This plate closes the top of a welded stand and is the seat of a palletizing robot. All positions count from its centre. The robot's iron foot is 610 mm in x by 800 mm in y and 32 mm thick under its bolt heads. It has eight holes for M20 at x = ±175 and ±265, y = ±360, and two reamed holes for 12 mm pins at x = 0, y = ±360. The stand's walls meet the plate from below, with outer faces at x = ±368 and y = ±408; leave 12 mm outside them for the weld. Through the middle, a fitter works on a circle of bolts 296 mm across, and a 41 mm cable trunk hangs down. The robot tilts its seat with up to 30 kN m in any direction. The seat must be flat in the finished stand. We build 1,000 a year.

Flatness decides the order of work. Welding will pull any plate, so this one starts as 31.75 mm S235, plasma-cut to 760 × 840 mm, and is faced to 30 mm only when the stand is welded and stress-relieved. The facing is 624 mm wide for the 610 mm foot and runs out at both y edges. Six 9 mm holes at x = ±340, outside the seat, clamp the stand for milling.

At 30 kN m the outermost M20 bolts see about 20 kN each when the robot tilts along x, and a corner bolt sees 22 kN in the worst direction, 28° off x. They screw straight into the plate, with 30 mm of thread, 1.5 diameters, so nobody has to hold nuts underneath. The pin holes are reamed in the same set-up as the seat, 20 mm deep, so that pressed pins place the robot.

The middle opening is 440 × 480 mm with 80 mm corners. That clears the 296 mm bolt circle with room for arms and a wrench, and still leaves 120 mm between the opening and the bolt rows.

The part in build123d (millimetres):

```python
"""Riser top."""

from typing import NamedTuple
from build123d import *

class Holes(NamedTuple):
    """Like holes that go in under a plane. thread: tapped depth. spot: diameter and height of a spot face or counterbore above the plane."""
    plane: Plane
    places: list
    d: float
    depth: float
    thread: float = 0
    spot: tuple = ()
    sink: float = 0
    fine: float = 0
    reamed: bool = False

    @property
    def pitch(self):
        return self.fine or PITCH[self.d]

    def seats(self, lift=0):
        return [self.plane.location * Pos(x, y, lift) for x, y in self.places]


class Dowel(NamedTuple):
    """An ISO 8734 pin, or a diamond pin of its size. sunk: how deep it is pressed in."""
    d: float
    length: float
    sunk: float


def grid(xs, ys):
    return [(x, y) for x in xs for y in ys]


SNUG = 0.02  # a pressed pin's nominal size over its hole
PITCH = {4: 0.7, 5: 0.8, 6: 1, 8: 1.25, 10: 1.5, 12: 1.75, 16: 2, 20: 2.5}
DOWEL = Dowel(10, 24, 12)
GUIDE_DOWEL = Dowel(12, 50, 18)
RISER = (760, 840)
RISER_PLATE = 31.75
RISER_TOP_T, RISER_SEAT = 30, 624  # the robot's seat is faced across the top plate after welding
BASE_BOLTS = grid((-265, -175, 175, 265), (-360, 360))
BASE_DOWELS = grid((0,), (-360, 360))


def spun(points):
    """A solid of revolution about z from (radius, z) corners."""
    return Solid.revolve(Face(Wire.make_polygon([(r, 0, z) for r, z in points])), 360, Axis.Z)


def drilled(*sets):
    """What drills and taps take out."""
    cuts = []
    for holes in sets:
        r = holes.d / 2
        core = round(holes.d - holes.pitch + 0.01, 1) / 2 if holes.thread else r
        mouth = [(0, holes.spot[1]), (holes.spot[0] / 2, holes.spot[1]), (holes.spot[0] / 2, 0)] if holes.spot else [(0, 0)]
        mouth += [(holes.sink / 2, 0), (r, r - holes.sink / 2)] if holes.sink else [(r, 0)]
        if holes.thread >= holes.depth:
            end = [(r, -holes.depth), (0, -holes.depth)]
        else:
            end = [(r, -holes.thread), (core, -holes.thread)] * bool(holes.thread) + [(core, -holes.depth), (0, -holes.depth - 0.6 * core)]
        cuts += [spun(mouth + end).moved(seat) for seat in holes.seats()]
    return cuts


def dowel_holes(plane, places, size=DOWEL):
    """The holes that dowels are pressed into."""
    return Holes(plane, places, size.d - SNUG, size.sunk + 2, reamed=True)


RISER_TOP_HOLES = Holes(Plane.XY.offset(RISER_TOP_T), BASE_BOLTS, 20, RISER_TOP_T + 1, RISER_TOP_T + 1)
RISER_DOWEL_HOLES = dowel_holes(Plane.XY.offset(RISER_TOP_T), BASE_DOWELS, GUIDE_DOWEL)
RISER_CLAMPS = Holes(Plane.XY.offset(RISER_PLATE), grid((-340, 340), (-360, 0, 360)), 9, RISER_PLATE + 1)  # for milling

with BuildPart() as plate:
    with BuildSketch():
        RectangleRounded(*RISER, 20)
        RectangleRounded(440, 480, 80, mode=Mode.SUBTRACT)
    extrude(amount=RISER_PLATE)
    with BuildSketch(RISER_TOP_HOLES.plane):
        Rectangle(RISER_SEAT, RISER[1])
    extrude(amount=RISER_PLATE, mode=Mode.SUBTRACT)
    add(drilled(RISER_TOP_HOLES, RISER_DOWEL_HOLES, RISER_CLAMPS), mode=Mode.SUBTRACT)

result = plate.part
```
